The arm swings about 90° inside a car door and lifts the glass. Measure from the pivot axis along the arm, and heights from the gear sector's top face, which is riveted under the arm's tail.

- Pivot pin: 15.8 mm, running faces at heights 3.9 and 6.6.
- At 140 mm: a 23.8 mm disc turns in the arm, between two levers with faces at 2.9 and -0.1.
- At 280 mm: a ball stud with a 5 mm tail, pointing down, seat at -6.5, ball centre at -12.
- Sector: 5 mm rivets at radius 83.5, 139.8° and 163.8° from the arm's line, and at radius 41.6, 175.9°.
- Door bolts come from above, over the ball's half of the arm, and end at height 5.3, 47.5 mm from the pivot.
- Top stall, arm 49° above level: 480 N down at the ball and 340 N at the disc or, with the whole load on the ball, 650 N there and none at the disc; 133 N m from the sector.
- Wet, greased; 200,000 a year.

S550MC sheet, 2.5 mm thick, is blanked, pressed, pierced and zinc plated. The weak section runs through the disc's hole, where 18.6 mm of width is left. There 650 N bends the arm in its plane to 96 MPa, and the ball's 13.5 mm offset adds about 340 MPa: about 440 in all. S355, with a yield of 355, would give way at the top stall, with about 24% too much stress, so the sheet is S550MC, with a yield of 550. It also carries the twist that the offset brings, though with little to spare: 426 N across the arm at 13.5 mm makes 5.8 N m, a shear of about 180 MPa in the two strips beside the hole. Even if both peaks met at one point, √(440² + 3 × 180²) is about 540 MPa. The harder sheet asks for an inside radius of 2.5 mm at a right-angled bend; the ribs' rims have 1.5 mm, but turn only 35°, so they can still be pressed.

Pressed ribs stiffen the arm without more weight. The main rib is 4 mm high round the pivot, which brings the arm up to the pin's running faces. It drops to 2 mm by 23 mm from the pivot, so it passes 0.8 mm under the door bolts.

Round the 24 mm hole the arm widens to 42.6 mm, and a land 0.3 mm high and 38 mm across gives the upper lever its running face. The tip steps down 6.5 mm to the stud's seat through gentle bends. The tail is 50 mm wide, enough for all three rivets.

The part in CadQuery (millimetres):

```python
"""Lift arm. The pivot's axis is at x = y = 0, and z = 0 is the flat upper face, 2.5 mm above the sector's top face: the brief's heights are z + 2.5."""

from math import copysign, cos, radians, sin, sqrt, tan
import cadquery as cq

LINK = 140  # disc's hole to the pivot and to the ball stud
ARM_T, ARM_TIP_Z, TAIL_ANGLE, TAIL_R, TAIL_W = 2.5, -6.5, 151.8, 91, 50  # S550MC sheet: S355 would yield beside the disc's hole
RIB_H, LOW_RIB_H, LAND_R, LAND_H = 4, 2, 19, 0.3
RIB_TOP = [(-110, RIB_H), (14, RIB_H, 8), (22, LOW_RIB_H, 6), (130, LOW_RIB_H)]  # steps down, to pass below a door bolt
CROSSING_D = 24
RIVET_R, RIVET_ANGLE = 83.5, 12
PIVOT_D = 16
RIVET_D = 5
INNER_RIVET = (38, 17)
RIVET_PLAY = 0.2
STUD_TAIL_D = 5


def polar(radius, angle):
    return radius * cos(radians(angle)), radius * sin(radians(angle))


def profile(corners, plane="XY"):
    """A closed outline, run anticlockwise; a third number rounds that corner."""
    if sum(a[0] * b[1] - a[1] * b[0] for a, b in zip(corners, [*corners[1:], corners[0]])) < 0:
        corners = corners[::-1]
    points = [cq.Vector(*c[:2]) for c in corners]
    outline = cq.Workplane(plane)
    for i, point in enumerate(points):
        radius = sum(corners[i][2:])
        back = (points[i - 1] - point).normalized()
        ahead = (points[(i + 1) % len(points)] - point).normalized()
        half = back.getAngle(ahead) / 2
        start = point + back * (radius / tan(half))
        outline = outline.lineTo(start.x, start.y) if i else outline.moveTo(start.x, start.y)
        if radius:
            middle = point + (back + ahead).normalized() * (radius / sin(half) - radius)
            outline = outline.threePointArc(middle, point + ahead * (radius / tan(half)))
    return outline.close()


def mirrored(corners):
    return corners + [(x, -y, *r) for x, y, *r in reversed(corners)]


def shifted(corners, by):
    """The line of corners moved to its right, with its bends kept concentric."""
    ways = [(cq.Vector(*b[:2]) - cq.Vector(*a[:2])).normalized() for a, b in zip(corners, corners[1:])]
    line = []
    for (x, y, *r), a, b in zip(corners, ways[:1] + ways, ways + ways[-1:]):
        way = (a + b) * (by / (1 + a.dot(b)))
        line.append((x + way.y, y - way.x, *(radius + by * copysign(1, a.cross(b).z) for radius in r)))
    return line


def below(corners, depth):
    """All that lies deeper than depth under this line."""
    line = shifted(corners, depth)
    return profile([*line, (line[-1][0], -20), (line[0][0], -20)], "XZ").extrude(85, both=True)


def in_tail(x, y):
    (ax, ay), (bx, by) = polar(x, TAIL_ANGLE), polar(y, TAIL_ANGLE + 90)
    return ax + bx, ay + by


RIVETS = [polar(RIVET_R, RIVET_ANGLE), polar(RIVET_R, -RIVET_ANGLE), INNER_RIVET]
ARM_HOLES = [(0, 0, PIVOT_D), (LINK, 0, CROSSING_D), (2 * LINK, 0, STUD_TAIL_D + RIVET_PLAY),
             *((*in_tail(*place), RIVET_D + RIVET_PLAY) for place in RIVETS)]


def rib(corners, top, slope, depth):
    """A pressed rib on this outline, whose top follows the line top."""
    outline = profile(corners, cq.Plane.XY(origin=(0, 0, -depth)))
    if depth:
        outline = outline.offset2D(-depth * tan(radians(slope / 2)))
    ridge = outline.extrude(top[0][1] + 0.2, taper=90 - slope).intersect(below(top, depth))

    def on_rim(edge):
        box = edge.BoundingBox()
        across_step = box.xlen < 0.1 and box.xmax < 100  # where the bends of the top begin and end
        return box.zmin > 0.5 - depth and not across_step

    return ridge.edges().filter(on_rim).fillet(4 - depth)


def arm_form(depth):
    """All that lies deeper than depth under the lift arm's upper face."""
    waist = *in_tail(INNER_RIVET[0], 10.5), 25  # leaves a flat for the inner rivet
    main_rib = [(112, -12.5, 11), (112, 12.5, 11), (4.3, 17.3, 25), (*in_tail(67, -15.5), 9), (*in_tail(67, 15.5), 9), waist, (-4.3, -17.3, 25)]
    tip_rib = mirrored([(165, 11, 9), (250, 8.5, 8)])
    land = (
        cq.Workplane("XZ", origin=(LINK, 0, -depth))
        .polyline([(0, -ARM_T), (LAND_R + LAND_H, -ARM_T), (LAND_R + LAND_H, 0), (LAND_R, LAND_H), (0, LAND_H)])
        .close()
        .revolve(360, (0, 0, 0), (0, 1, 0))
    )  # the upper lever turns on this land
    return (
        below([(-110, 0), (255, 0, 8), (269, ARM_TIP_Z, 6), (305, ARM_TIP_Z)], depth)
        .union(rib(main_rib, RIB_TOP, 35, depth))
        .union(rib(tip_rib, [(130, LOW_RIB_H), (300, LOW_RIB_H)], 30, depth))
        # the feet of both ribs
        .edges(cq.selectors.BoxSelector((-100, -60, -depth - 0.1), (252, 60, -depth + 0.1), boundingbox=True))
        .fillet(2 + depth)
        .union(land)
    )


def arm_outline():
    corner_x = sqrt(TAIL_R**2 - (TAIL_W / 2) ** 2)
    tail = (
        cq.Workplane("XY")
        .moveTo(0, -TAIL_W / 2)
        .lineTo(corner_x, -TAIL_W / 2)
        .threePointArc((TAIL_R, 0), (corner_x, TAIL_W / 2))
        .lineTo(0, TAIL_W / 2)
        .close()
        .extrude(30, both=True)
        .edges("|Z").edges(">X")
        .fillet(2)
        .rotate((0, 0, 0), (0, 0, 1), TAIL_ANGLE)
    )
    blade = profile(mirrored([(0, TAIL_W / 2), (LINK - 15, 18.8, 2), (LINK - 13, 21.3, 2), (LINK + 12, 21.3, 4), (LINK + 18, 15.8, 6),
                              (258, 12.5, 30), (2 * LINK + 9, 8, 7.5)])).extrude(30, both=True)
    return tail.union(cq.Workplane("XY").circle(TAIL_W / 2).extrude(30, both=True)).union(blade)


arm = arm_form(0).cut(arm_form(ARM_T)).intersect(arm_outline())
for x, y, d in ARM_HOLES:
    arm = arm.cut(cq.Workplane("XY", origin=(x, y, 0)).circle(d / 2).extrude(50, both=True))

result = arm
```
